A coreless motor in a micro servo needs its first gear. Measured from the pinion's lower end, in mm:

- The motor's shaft is 0.8 diameter and ends at z 1.3. The motor's nose, 2.2 diameter, stands at z -0.1 and must not be touched.
- The driven wheel has 28 teeth, module 0.3, 20 degrees, profile shift -0.5. Its axis is 5.25 away; it lies from z 0.15 to 0.65 and can float up by 0.15.
- With the pinion already fitted, the motor is pushed up through a hole of 3.8 diameter.
- Another wheel passes overhead at z 1.95.
- The motor gives 1.4 mN m at stall and runs at up to 36,000 rpm, with frequent reversals.

Yearly need: 200,000.

The wheel's 28 teeth and the 5.25 mm distance leave 7 for the pinion: 0.3 × 35 / 2 = 5.25. The shift is +0.5, opposite to the wheel's. Tips of 2.91 mm pass the 3.8 mm hole with 0.44 mm all round.

The tooth load is small, 1.4 / 1.05 = 1.3 N at stall, so free-cutting brass is enough. It is turned and hobbed.

Holding on the shaft through reversals matters more than tooth strength. The wheel needs only 0.5 mm of face, but the pinion is 1.3 mm long and uses the whole shaft end for its grip. The bore is 0.788 mm, a 0.012 mm press, with 0.43 mm of brass between it and the 1.65 mm root. The extra length also keeps the wheel in mesh wherever it floats.

The lower tooth ends are bevelled by 0.1 mm, and the upper ones are coned back to a plain ring, so neither end has sharp corners.

The model, in FreeCAD:

```python
"""Motor pinion."""

import math
import FreeCAD as App
import Part
from FreeCAD import Vector


class Gear:
    def __init__(self, teeth, face, shift, addendum):
        self.teeth = teeth
        self.face = face
        self.shift = shift
        self.addendum = addendum

    @property
    def tip_d(self):
        return module * (self.teeth + 2 * (self.addendum + self.shift))

    @property
    def root_d(self):
        return module * (self.teeth - 2.5 + 2 * self.shift)

    @property
    def ring_d(self):
        return self.root_d - 0.05


module, pressure_angle, hob_corner, backlash = 0.3, 20, 0.3, 0.015   # each gear's teeth are thinned by the backlash
pinion_form = {"shift": 0.5, "addendum": 0.85}
motor_pinion = Gear(7, 1.3, **pinion_form)
shaft_press = 0.012                             # on the motor's shaft
tooth_break = 0.1
end_cone = 0.15
motor_shaft_d = 0.8


def spline(points):
    curve = Part.BSplineCurve()
    curve.interpolate(points)
    return curve.toShape()


def gear_outline(gear):
    """Involute teeth on the root fillets that the hob's round corners leave; the first tooth is on +x."""
    alpha, pitch_r, corner = math.radians(pressure_angle), module * gear.teeth / 2, hob_corner * module
    thickness = module * (math.pi / 2 + 2 * gear.shift * math.tan(alpha)) - backlash
    corner_depth = pitch_r - gear.root_d / 2 - corner
    corner_side = (math.pi * module - thickness) / 2 - corner_depth * math.tan(alpha) - corner / math.cos(alpha)

    def on_fillet(slope):
        along = corner_depth * math.tan(slope)
        x, y = along + corner * math.sin(slope), pitch_r - corner_depth - corner * math.cos(slope)
        return math.hypot(x, y), math.pi / gear.teeth - math.atan2(x, y) + (along - corner_side) / pitch_r

    def on_flank(r):
        roll = math.acos(pitch_r * math.cos(alpha) / r)
        return r, thickness / (2 * pitch_r) + math.tan(alpha) - alpha - math.tan(roll) + roll

    def placed(points, tooth, side):
        turn = 2 * math.pi * tooth / gear.teeth
        return [Vector(r * math.cos(turn + side * half), r * math.sin(turn + side * half), 0) for r, half in points]

    root = [on_fillet((math.pi / 2 - alpha) * (k / 6) ** 0.6) for k in range(7)]
    form_r, tip_r = root[-1][0], gear.tip_d / 2
    flank = [root[-1], *(on_flank(form_r + (tip_r - form_r) * k / 5) for k in range(1, 6))]
    tip_middle, root_middle = (tip_r, 0), (gear.root_d / 2, math.pi / gear.teeth)
    edges = []
    for tooth in range(gear.teeth):
        for curve in (root, flank):
            for side in (-1, 1):
                edges.append(spline(placed(curve, tooth, side)))
        edges.append(Part.Arc(placed(flank, tooth, -1)[-1],
                              placed([tip_middle], tooth, 1)[0],
                              placed(flank, tooth, 1)[-1]).toShape())
        edges.append(Part.Arc(placed(root, tooth, 1)[0],
                              placed([root_middle], tooth, 1)[0],
                              placed(root, tooth + 1, -1)[0]).toShape())
    return Part.Face(Part.Wire(Part.sortEdges(edges)[0]))


def half_section(*points):
    """A section of (diameter, z) points, to be revolved about z."""
    # drawn on -x, so that the seam lies in a gap between teeth
    corners = [Vector(-d / 2, 0, z) for d, z in points]
    return Part.Face(Part.makePolygon(corners + corners[:1]))


gear = motor_pinion
bore_d = motor_shaft_d - shaft_press

teeth, over = gear_outline(gear), gear.tip_d + 2 * tooth_break
end_d = gear.tip_d
lower = [(end_d - 2 * tooth_break, 0), (over, 2 * tooth_break)]
turned = half_section((bore_d, 0), *lower, (over, gear.face - end_cone), (gear.ring_d, gear.face), (bore_d, gear.face))
blank = turned.revolve(Vector(0, 0, 0), Vector(0, 0, 1), 360)
part = teeth.extrude(Vector(0, 0, gear.face)).common(blank)

result = part
Part.show(result)
```
